- Closes the back of a robot's base and carries its cable connector and two air fittings. 300 a year.
- Datum: middle of the base's lower edge, seen from behind. The rear face is 96 wide and 149 high. Its opening is 72 wide, from 16 to 133 mm up, and M4 threads lie at 42 mm each side, 7 and 142 mm up.
- Connector: cut-out 35 x 65, long side upright, four M4 screws on 32 x 83, flange 43 x 93.
- Behind the connector hangs a socket plate, 41 wide, reaching 46.5 below and 30.5 above the connector's middle. It must pass through the opening. Its cables rise to the roof.
- Inside, a battery fills the space from 23 mm left of the middle outward, up to 59 mm high, starting 20 mm ahead of the plate. Above it, up to 84 mm, its board and plugs begin 28 mm left of the middle.
- Air fittings: M12 thread, 14 mm long behind their collar, with 14 mm nuts.
- The plug is pushed on and pulled off by hand with up to 150 N. Dry rooms, rough handling.

The plate covers the whole rear face, 96 x 149, so the opening needs no recess. It is laser-cut from 2 mm stainless 304 and tumbled. Bare stainless has no coating for renters to scratch off.

The connector goes 13 mm right of the middle and 66 mm up. There its socket plate clears the opening by 2.5 mm at the side and 3.5 mm below, stays away from the battery, and leaves the height above for the cables. The air fittings take the free strip on the left, 25 mm from the middle, at 66 and 88 mm up, in 12.3 mm holes.

A 150 N push in the middle of the 72 mm span gives 2.7 N m. The strips above and below the cut-out keep 43 mm of width beside the screw holes, so the stress is about 95 MPa, under half of the steel's yield. A 150 N pull is harder on the plate: it lifts it off the base, and only the four corner screws hold. The upper right one takes 43 N, 34.5 mm above the connector's screws. That puts 1.5 N m on the 17.5 mm strip right of the cut-out, about 127 MPa, still under two thirds of the yield. All screw holes are 4.5 mm for M4.

CAD program (build123d, mm):

```python
"""Rear plate. Flat, as seen from behind the robot."""

from build123d import *

CLEARANCE = {3: 3.4, 4: 4.5, 5: 5.5, 6: 6.6, 8: 9}
SHEET = 2


def both_sides(y, *xs):
    return [(x, side * y) for x in xs for side in (-1, 1)]


BASE_HEIGHT = 149
BOX_WIDTH = 96
REAR_INSET = 6
REAR_SCREWS = [(side * (BOX_WIDTH / 2 - REAR_INSET), z) for side in (-1, 1) for z in (REAR_INSET + 1, BASE_HEIGHT - REAR_INSET - 1)]
CONNECTOR_AT = (-13, 66)
CONNECTOR_HOLES = (32, 83)
CONNECTOR_CUTOUT = (35, 65)
BASE_FITTINGS = [(25, 66), (25, 88)]  # beside the connector; both places as seen from inside the base
FITTING_THREAD = 12
DOWN = (Align.CENTER, Align.CENTER, Align.MAX)


def top(z):
    return Plane.XY.offset(z)


def holes(face, points, diameter, depth):
    with Locations(face), Locations(*points):
        Cylinder(diameter / 2, depth, align=DOWN, mode=Mode.SUBTRACT)


def connector_holes(centre=(0, 0)):
    return [(centre[0] + u, centre[1] + v) for u, v in both_sides(CONNECTOR_HOLES[1] / 2, -CONNECTOR_HOLES[0] / 2, CONNECTOR_HOLES[0] / 2)]


def seen_from_behind(points):
    return [(-y, z) for y, z in points]


centre = seen_from_behind([CONNECTOR_AT])[0]
with BuildPart() as plate:
    with BuildSketch():
        RectangleRounded(BOX_WIDTH, BASE_HEIGHT, 2, align=(Align.CENTER, Align.MIN))
        with Locations(centre):
            RectangleRounded(*CONNECTOR_CUTOUT, 2, mode=Mode.SUBTRACT)
    extrude(amount=SHEET)
    holes(top(SHEET), REAR_SCREWS, CLEARANCE[4], SHEET)
    holes(top(SHEET), connector_holes(centre), CLEARANCE[4], SHEET)
    holes(top(SHEET), seen_from_behind(BASE_FITTINGS), FITTING_THREAD + 0.3, SHEET)

result = plate.part
```
